Please design the upper half of a cargo drone's tail cone. The cone alone carries fin, tailplane and pusher: allow 700 N of tail load, 1,500 mm behind its front joint.

Y runs aft and Z up from the ground. The side seam with the lower half falls straight from Z 903 at Y 335 to Z 810 at Y 2040, the two ends. Half width at the seam / top height: 298/952 at Y 335, 211/912 at Y 800, 129/886 at Y 1400, 78/888 at Y 2040.

Neighbours:
- flush battery hatch, 275 x 295, corners 19.5, set square to the seam: centred on Y 520 at the seam's height, and so on Y 522 at the top
- 25 x 50 mast, raked 40° aft, through the top at about Y 1254; your piece slides down over it
- three 3 mm cables side by side, 9.4 mm wide in all, at about Y 1488
- fin over mast and cables, its skirts bonded to the top, which keeps rain out of both openings
- frames bonded inside at Y 690, 900, 1120, 1235 and 1450
- motor bulkhead: four M5 screws at Y 2007.5, 22.5° and 67.5° either side of the top, about an axis at Z 810

It lives outdoors. We build 24 a year.

The piece is a large, doubly curved shell with a few openings, and only 24 are needed a year. Vacuum-formed ASA suits that: one tool, weatherproof sheet, and openings routed afterwards. The shell narrows upward from the seam, so it lifts off a tool that stands square to the seam.

The wall is 2 mm. Taken as a whole ring of 230 mm radius with the lower half, the section has π x 230² x 2 = 332,000 mm³. The tail's 1,050 N m then gives about 3 MPa. The hatch opening breaks that ring, so its edge needs a bonded frame.

That stress is low for ASA, but the bare shell would be too weak against buckling. Between the frames at Y 690 and 1120 the crown is almost flat over about 200 mm. At a modulus of 2,000 MPa such a strip buckles at 3.6 x 2,000 x (2 / 200)² = 0.7 MPa, well before the tail pulls up with 700 N. So two stringers, 4 mm thick and 15 mm high, are bonded under the crown 35 mm either side of the middle, in lengths between the frames. They are cut from ASA sheet, so that they grow with the shell in the sun. The strips are then about 70 mm wide and hold 3.6 x 2,000 x (2 / 70)² = 5.9 MPa. With its stringer, such a strip has 200 mm² and 4,200 mm⁴. As a strut between frames 220 mm apart it holds π² x 2,000 x 4,200 / (220² x 200) = 8.6 MPa. Each length ends 6 mm from the frames' middles, and its rear end is cut to the mast's rake, so that the shell can still slide down along the mast.

The hatch's frame is a piece of its own, so the model leaves it out. I ask its designer for a ring 27 mm wide and 7 mm thick, with 10 mm of its width bonded under the skin.

The hatch opening is 276 x 296 with 20 mm corners, which leaves 0.5 mm all round. A level cut through the raked mast is 65 mm long. Its slot is 30 x 77, so the shell can pass down over the mast without scraping. The cable hole is 16 mm, and the four screw holes are 5.5 mm.

The model, in CadQuery:

```python
"""Cone top."""

import math
import cadquery as cq

SEAM = 0.16  # glue line between two butting skins
NOSE_Y = -1730
ROOT_Y, ROOT_CHORD, WING_Z = -545, 880, 903  # where the wing leaves the shoulder
JOINT_Y = ROOT_Y + ROOT_CHORD  # ring joint between hull and tail cone
END_Y, THRUST_Z = 2040, 810
CONE_WALL, CONE_TOP_WALL = 2.7, 2
CONE_SLOPE = math.atan2(WING_Z - THRUST_Z, END_Y - JOINT_Y)
ROUND = ((22, 100), (46, 91), (69, 76), (87, 53), (96, 31))
FULL = ((26, 100), (53, 96), (76, 82), (91, 58), (97, 32))
CROWN = ((26, 100), (52, 98), (74, 82), (88, 52), (97, 24))
EASED = ((24, 100), (48, 93), (68, 68), (84, 42), (97, 22))
SIDE = (68, 42, 20, 0)  # per cent of the last height, on to the seam
CONE = (  # y, half widths at the seam and of the body, top, shape
    (JOINT_Y - 150, 322, 310, 972, EASED),
    (JOINT_Y, 298, 288, 952, EASED),
    (550, 256, 254, 930, CROWN),
    (800, 211, 211, 912, CROWN),
    (1100, 169, 169, 896, FULL),
    (1400, 129, 129, 886, FULL),
    (1700, 96, 96, 881, ROUND),
    (1900, 81, 81, 884, ROUND),
    (END_Y, 78, 78, 888, ROUND),
    (END_Y + 60, 78, 78, 888, ROUND),
)
STATIONS = [CONE[0][0] + 0.2 + 50 * k for k in range(39)]
FIN_SPAN, FIN_ROOT, FIN_TIP, FIN_SWEEP = 480, 590, 390, 450
FIN_Y = 1055
FIN_Z = 926
FIN_LEADS, FIN_LEAD_HOLE = 34, 12  # the leads run up the fin this far ahead of the hinge line
MAST = (25, 50, 2)
MAST_Y = 1286
MAST_RAKE = math.radians(40)
MAST_CUT = MAST[1] / math.cos(MAST_RAKE)
FLAP_CHORD = 88
BULKHEAD_Y = 2010
BULKHEAD_PLATE = 5
BULKHEAD_SCREWS = 8
STRINGER, STRINGER_X = (4, 15), 35  # thickness and height of the ASA strips that keep the flat crown from buckling
STRINGER_FRAMES, STRINGER_GAP = (690, 900, 1120), 6  # they run between these frames, and end this far from their middles
HATCH_Y, HATCH = 520, (276, 296)
VENT_CORNER = 20

CONE_PLANE = cq.Plane((0, JOINT_Y, WING_Z), (1, 0, 0), (0, math.sin(CONE_SLOPE), math.cos(CONE_SLOPE)))


def faired(points, t):
    """The point at t, 0 to 1, of the cubic B-spline on a half section's polygon, square to the centre line."""
    last, before = points[-1], points[-2]
    net = [(-points[1][0], points[1][1]), *points, (2 * last[0] - before[0], 2 * last[1] - before[1])]
    k = min(int(t * (len(points) - 1)), len(points) - 2)
    s = t * (len(points) - 1) - k
    weights = ((1 - s) ** 3, 3 * s**3 - 6 * s * s + 4, 1 + 3 * (s + s * s - s**3), s**3)
    return [sum(w * p[i] for w, p in zip(weights, net[k:])) / 6 for i in (0, 1)]


def through(knots, rows, at):
    """The values at a place, on curves that pass through the rows and never overshoot them."""
    k = min(max(sum(knot <= at for knot in knots) - 1, 0), len(knots) - 2)

    def rate(i):
        return [(b - a) / (knots[i + 1] - knots[i]) for a, b in zip(rows[i], rows[i + 1])]

    def slope(i):
        i0, i1 = max(i - 1, 0), min(i, len(knots) - 2)
        h0, h1 = knots[i0 + 1] - knots[i0], knots[i1 + 1] - knots[i1]
        return [3 * (h0 + h1) / ((2 * h1 + h0) / p + (h1 + 2 * h0) / q) if p * q > 0 else 0 for p, q in zip(rate(i0), rate(i1))]

    h = knots[k + 1] - knots[k]
    t = (at - knots[k]) / h
    return [
        (1 + 2 * t) * (1 - t) ** 2 * a + t * (1 - t) ** 2 * h * p + t * t * (3 - 2 * t) * b + t * t * (t - 1) * h * q
        for a, b, p, q in zip(rows[k], rows[k + 1], slope(k), slope(k + 1))
    ]


def seam_z(y):
    return WING_Z - (y - JOINT_Y) * math.tan(CONE_SLOPE)


def half_section(y, count=40):
    """Points of the half section at y, from the centre line to a little past the seam."""
    knots = [math.sqrt(r[0] - NOSE_Y) for r in CONE]
    values = through(knots, [[*r[1:4], *(v for p in r[4] for v in p)] for r in CONE], math.sqrt(y - NOSE_Y))
    width, body, top = values[:3]
    seam = seam_z(y) - 0.8
    high = top - seam
    polygon = [(0, high), *((body * u / 100, high * v / 100) for u, v in zip(values[3::2], values[4::2]))]
    last, drop = polygon[-1]
    across = [last + (width - last) * k for k in (0.4, 0.62, 0.81, 1)]
    polygon += [(x, drop * v / 100) for x, v in zip(across, SIDE)]
    points = []
    for k in range(count + 1):
        x, h = faired(polygon, k / count)
        points.append(cq.Vector(x, y, seam + h))
    step = points[-1] - points[-2]
    return points + [points[-1] + step * (k + 0.4 * k * k / (1 + step.Length)) for k in (1, 2, 3)]


def section_points(y):
    """The points of a half section with their outward normals."""
    points, ahead, behind = (half_section(y + d) for d in (0, -0.04, 0.04))
    ways = [cq.Vector(1, 0, 0)] + [(b - a).normalized() + (c - b).normalized() for a, b, c in zip(points, points[1:], points[2:])]
    normals = [way.cross(b - a).normalized() for way, a, b in zip(ways[:-3], ahead, behind)]
    return list(zip(points, normals + normals[-1:] * 4))


def fuselage(wall=0.0):
    """The upper half of the cone as a solid, or the room inside its wall. It reaches past the seam."""
    wires = []
    for y in STATIONS:
        half = [p - n * wall for p, n in section_points(y)]
        if y in (STATIONS[0], STATIONS[-1]):
            half = [cq.Vector(p.x, half[0].y, p.z) for p in half]
        end, past = half[-1], seam_z(y) - (40 + wall)
        points = [cq.Vector(-p.x, p.y, p.z) for p in half[:0:-1]] + half
        curve = cq.Edge.makeSpline(points, parameters=list(range(len(points))))
        way = [end, cq.Vector(end.x + 3, end.y, past), cq.Vector(-end.x - 3, end.y, past), points[0]]
        wires.append(cq.Wire.assembleEdges([curve, *(cq.Edge.makeLine(a, b) for a, b in zip(way, way[1:]))]))
    return cq.Workplane(obj=cq.Solid.makeLoft(wires))


def body_z(x, y):
    """The height of the outer surface at x and y."""
    points = half_section(y)
    k = min(max(sum(p.x <= abs(x) for p in points), 1), len(points) - 1)
    a, b = points[k - 1], points[k]
    return a.z + (b.z - a.z) * (abs(x) - a.x) / (b.x - a.x)


def along(y, z):
    """The distance along the seam, from the ring joint."""
    return CONE_PLANE.toLocalCoords(cq.Vector(0, y, z)).y


def slot(y, wide, high, radius):
    return cq.Sketch().rect(wide, high).vertices().fillet(radius).moved(cq.Location(cq.Vector(0, y, 0)))


def mast_y(z):
    return MAST_Y + (z - FIN_Z) * math.tan(MAST_RAKE)


def fin_leads_y(z):
    """Where the leads pass the height z in the fin."""
    slope = (FIN_SWEEP + FIN_TIP - FIN_ROOT) / FIN_SPAN  # of the trailing edge and the hinge line
    return FIN_Y + FIN_ROOT + slope * (z - FIN_Z) - (FLAP_CHORD + FIN_LEADS) * math.hypot(1, slope)


def bulkhead_screws():
    """The seats of the bulkhead's screws, evenly round the thrust line, Z out of the skin."""
    seats, half = [], section_points(BULKHEAD_Y - BULKHEAD_PLATE / 2)[:-3]
    angles = [math.degrees(math.atan2(p.x, p.z - THRUST_Z)) for p, _ in half]
    rows = [(*p.toTuple(), *n.toTuple()) for p, n in half]
    for k in range(BULKHEAD_SCREWS // 4):
        x, y, z, nx, ny, nz = through(angles, rows, (k + 0.5) * 360 / BULKHEAD_SCREWS)
        seats += [cq.Plane(origin=(i * x, y, z), normal=(i * nx, ny, nz)) for i in (1, -1)]
    return seats


def stringer(x, front, rear):
    """Its upper edge lies inside the wall. Its rear end is cut to the mast's rake, along which the shell slides down."""
    ahead, behind = (body_z(x, y) - CONE_TOP_WALL / 2 for y in (front, rear))
    depth = STRINGER[1] + CONE_TOP_WALL / 2
    foot = rear - depth * math.tan(MAST_RAKE)
    return (
        cq.Workplane("YZ", origin=(x, 0, 0))
        .polyline([(front, ahead - depth), (foot, behind - depth), (rear, behind), (front, ahead)])
        .close()
        .extrude(STRINGER[0] / 2, both=True)
    )


# the room above the seam, between the ring joint and the cone's end
length = (END_Y - JOINT_Y) / math.cos(CONE_SLOPE)
room = (
    cq.Workplane(CONE_PLANE)
    .pushPoints([(0, SEAM / 2, SEAM / 2)])
    .box(1000, length - SEAM / 2, 400, centered=(True, False, False))
)
part = fuselage().intersect(room).cut(fuselage(CONE_TOP_WALL))

# pack hatch, mast slot and lead hole, square to the seam
z = body_z(0, MAST_Y) - CONE_TOP_WALL / 2
hatch = slot(HATCH_Y - JOINT_Y, *HATCH, VENT_CORNER)
mast_slot = slot(along(mast_y(z), z), MAST[0] + 5, MAST_CUT + 12, 4.5)
part = part.cut(cq.Workplane(CONE_PLANE).placeSketch(hatch, mast_slot).extrude(400))
part = part.cut(cq.Workplane(CONE_PLANE).moveTo(0, along(fin_leads_y(z), z)).circle((FIN_LEAD_HOLE + 4) / 2).extrude(400))

for seat in bulkhead_screws():
    part = part.cut(cq.Workplane(seat).workplane(offset=CONE_WALL).circle(2.75).extrude(-3 * CONE_WALL))

for x in (-STRINGER_X, STRINGER_X):
    for a, b in zip(STRINGER_FRAMES, STRINGER_FRAMES[1:]):
        part = part.union(stringer(x, a + STRINGER_GAP, b - STRINGER_GAP))

result = part
```
